A leaf blower's user holds this lever squeezed for minutes at a time. Take the pivot as datum: the handle gives it two 4.3 mm sockets with faces 14.8 mm apart, a slot 14.6 mm wide, and two fixed stops 58 mm behind, at 3.1 mm below and 7.3 mm above. A return spring, 8 mm outside and 6.4 mm inside, fits 27 mm long under a seat 43 mm behind and 15 mm above. A microswitch plunger hangs 10 mm behind with its tip 3.1 mm above, switches when lifted to 3.6 mm, and mustn't go beyond about 4.5 mm. The finger pulls upward some 46 mm behind the pivot, at worst with 100 N. Damp and dust get in, and 60,000 are wanted a year.

The lever rubs in its sockets without grease, so I mould it in acetal, which slides well on the handle's plastic. It is a channel, open at the top, with 1.8 mm walls, a 3 mm end wall and 4 mm pins moulded on.

A tail, 3 mm thick and 13.6 mm wide, runs between the stops. It lets the lever turn 7°, which is 5.6 mm at the finger. At 100 N the tail carries about 79 N, 5.3 mm from its root: 79 x 5.3 / (13.6 x 3² / 6) = 20.5 MPa, which acetal bears for a short squeeze. But the tail ends at the channel's end wall. Were this 1.8 mm thick like the others, its middle would lie 6.2 mm from the load, and taken by that wall alone this would make 79 x 6.2 / (13.6 x 1.8² / 6) = 67 MPa, about where acetal yields. So the end wall is thickened inward to 3 mm, which gives 79 x 6.8 / (13.6 x 3² / 6) = 26 MPa; the side walls help, by a share I haven't worked out.

A crossed web rises 3 mm above the pivot under the plunger. It starts just clear, and at full turn it lifts the tip to 4.4 mm, past the switching point and short of the limit. Another cross makes the spring's seat, with a 6 mm peg inside the coil. The corners across the finger's side are rounded to 6 mm. Its two long edges, which the finger bends round, would soon hurt if they were sharp, so they are rounded to 1.5 mm.

CAD program (CadQuery, mm):

```python
"""Trigger. About its pivot; a channel that is open at the top."""

import cadquery as cq

DRAFT = 0.6

PIVOT = (-203, 225)
PIN = 4
TRIGGER_W = 14
TAIL_END, TAIL_T = -59, 3
END_T, EDGE = 3, 1.5  # the end wall, which carries the tail; the round on the finger's long edges
TRIGGER_OUTLINE = [(4, 5), (-56, 5), (-51.5, -16), (-46, -20), (-29, -14), (-13, -10), (-5, -7), (4, -1.5)]
TRIGGER_SPRING_AT = (-43, -12)
SWITCH_AT = (-210, 229.7)
PLUNGER_X = -3
NUB_H = 3


def shrunk(outline, inset):
    """The outline with each side moved inward."""
    points = [cq.Vector(*p) for p in outline]
    runs = [(q - p).normalized() for p, q in zip(points, points[1:] + points[:1])]
    up = cq.Vector(0, 0, 1)
    return [p + up.cross(a + b) * (inset / (1 + a.dot(b))) for p, a, b in zip(points, runs[-1:] + runs, runs)]


def trigger_form(inset, edge=0):
    """The lever's outside, moved inward; edge rounds the two long edges that the finger bends round."""
    profile = (
        cq.Workplane("XZ")
        .polyline(shrunk(TRIGGER_OUTLINE, inset))
        .close()
        .extrude(TRIGGER_W, both=True)
        .edges("|Y")
        .edges(cq.selectors.BoxSelector((-100, -50, -25), (100, 50, -4)))
        .fillet(6 - inset)
    )
    width = TRIGGER_W - 2 * inset
    if edge:
        # one half is rounded while its side is square, then leant by the draft and mirrored; this hollows the underside by 0.1
        half = profile.intersect(cq.Workplane(origin=(-25, TRIGGER_W / 2 - 6, -8)).box(80, 12, 40))
        long_edge = cq.selectors.BoxSelector((-100, TRIGGER_W / 2 - 0.1, -25), (100, TRIGGER_W / 2 + 0.1, -2))
        half = half.edges(long_edge).fillet(edge).rotate((0, -5, 0), (1, -5, 0), -1)
        half = half.intersect(cq.Workplane(origin=(-25, 10, -8)).box(80, 20, 40))
        profile = half.union(half.mirror("XZ"))
        width = TRIGGER_W + 8  # the plan now trims only the top and the ends
    plan = cq.Sketch().rect(width, 56 - 2 * inset).vertices().fillet(3 - inset)
    return (
        cq.Workplane("YX", origin=(-25, 0, inset / 10))
        .placeSketch(plan)
        .extrude(22, taper=1)
        .intersect(profile)
    )


x, seat = TRIGGER_SPRING_AT
tail = cq.Workplane(origin=(TAIL_END, 0, -TAIL_T)).box(
    11, TRIGGER_W - 0.4, TAIL_T, centered=(False, True, False)
)  # the tail runs between two stops
# the channel's room stays END_T clear of the end that carries the tail
room = trigger_form(1.8).intersect(trigger_form(0).translate((END_T, 0, 0.5)))
trigger = trigger_form(0, EDGE).union(tail).cut(room)

# spring seat, spring peg, nub under the switch
for a, foot, top, length, width in (
    (x, -18, seat, 13, 11),  # long enough to run into the end wall
    (x, seat, seat + 3, 6, 6),
    (SWITCH_AT[0] + PLUNGER_X - PIVOT[0], -8, NUB_H, 4, 3),
):
    for size in ((length, 1.6), (1.6, width)):
        web = cq.Workplane(origin=(a, 0, foot)).rect(*size).extrude(top - foot, taper=DRAFT)
        if top == seat:
            web = web.intersect(trigger_form(1))  # the seat's webs end inside the finger's wall
        trigger = trigger.union(web)

for side in (-1, 1):
    pin = cq.Workplane("XZ", origin=(0, side * (TRIGGER_W / 2 + 1.5), 0)).cylinder(6, PIN / 2)
    trigger = trigger.union(pin)

result = trigger
```
